- 10,000 a year, for a classroom robot that counts how far each wheel has rolled.
- The part turns with the wheel, up to 200 rpm, and interrupts an infrared beam at least 40 times a turn, counting both edges.
- Datum: the shoulder of the wheel shaft, on the axis; distances run toward the shaft's free end.
- Shaft: 5.4 mm across with two flats 3.7 mm apart, from 0 to 8 mm.
- Beam: parallel to the shaft, 11 mm above the axis. The lenses are 4.4 mm apart, centred at 5.3 mm.
- Circuit board: 11.5 to 13.1 mm above the axis, with a slot 3.2 mm wide and 20 mm long, centred at 5.3 mm. Nothing may stand above the board.
- It is pushed on by hand and must stay put without play.

Twenty slots give the 40 edges. Each is 1.5 mm wide and runs from 8.4 to 11.6 mm radius, so the beam at 11 mm passes through; the bars there are about 2 mm wide. A diameter of 25.5 mm closes the slots with a 1.15 mm rim and stays 0.35 mm below the board's top. At 1.2 mm thick, the disc has 1 mm of room on each side in the board's slot.

An 8 mm hub reaches back 4.7 mm to the shaft's shoulder, which sets the disc in the middle of the beam without a gauge.

The bore's flats are 3.62 mm apart, 0.08 tighter than the shaft's. A solid hub would be hard to push on at that fit, so a 13 x 1.1 mm slit splits it and lets the halves spring. A 0.3 mm chamfer leads the shaft in.

Black ABS, injection moulded, forms slots, slit and bore in one shot. The pigment must block infrared.

The part in CadQuery (millimetres):

```python
"""Encoder disc. On the axis, z = 0 on the face toward the shaft's free end; z runs back to the shoulder, at 5.9."""

import math

import cadquery as cq

DRAFT = 1
RIB_DRAFT = 0.6
PRESS, LEAD_IN = 0.02, 0.3  # interference of the fits that a hand pushes home; chamfer of bores and shaft ends
MOTOR_X = 30.8
DISC_X = 15.1
SHAFT_D = 5.4
SHAFT_FLATS = 3.7
SHAFT_SHOULDER = 10.4
DISC_D, DISC_T, DISC_HUB_D = 25.5, 1.2, 8
DISC_SLOTS, DISC_SLOT_R, DISC_SLOT_L, DISC_SLOT_W = 20, 10, 3.2, 1.5
SLIT_L, SLIT_W, DISC_GRIP = 13, 1.1, 0.08  # the slit hub springs open by its grip on the shaft's flats


def flatted(diameter, flats):
    """A circle with two flats that face +y and -y."""
    r, y = diameter / 2, flats / 2
    x = math.sqrt(r**2 - y**2)
    return (
        cq.Workplane("XY")
        .moveTo(x, -y)
        .threePointArc((r, 0), (x, y))
        .lineTo(-x, y)
        .threePointArc((-r, 0), (-x, -y))
        .close()
    )


high = MOTOR_X - SHAFT_SHOULDER - DISC_X + DISC_T / 2  # its hub stops on the shaft's shoulder
bore = flatted(SHAFT_D - PRESS, SHAFT_FLATS - DISC_GRIP).extrude(high)  # TT shaft: 5.4 with flats 3.7 apart
slit = cq.Workplane("XY").slot2D(SLIT_L, SLIT_W).extrude(high, taper=-RIB_DRAFT)
bore_rim = cq.selectors.BoxSelector(
    (-SHAFT_D / 2, -SHAFT_D / 2, high - 0.1), (SHAFT_D / 2, SHAFT_D / 2, high + 0.1), boundingbox=True
)

disc = (
    cq.Workplane("XY")
    .circle(DISC_D / 2)
    .polarArray(DISC_SLOT_R, 0, 360, DISC_SLOTS)
    .rect(DISC_SLOT_L, DISC_SLOT_W)
    .extrude(DISC_T)
    .faces(">Z")
    .workplane(origin=(0, 0, DISC_T))
    .circle(DISC_HUB_D / 2)
    .extrude(high - DISC_T, taper=DRAFT)
    .cut(bore)
    .faces(">Z")
    .edges(bore_rim)
    .chamfer(LEAD_IN)
    .cut(slit)
)

result = disc
```
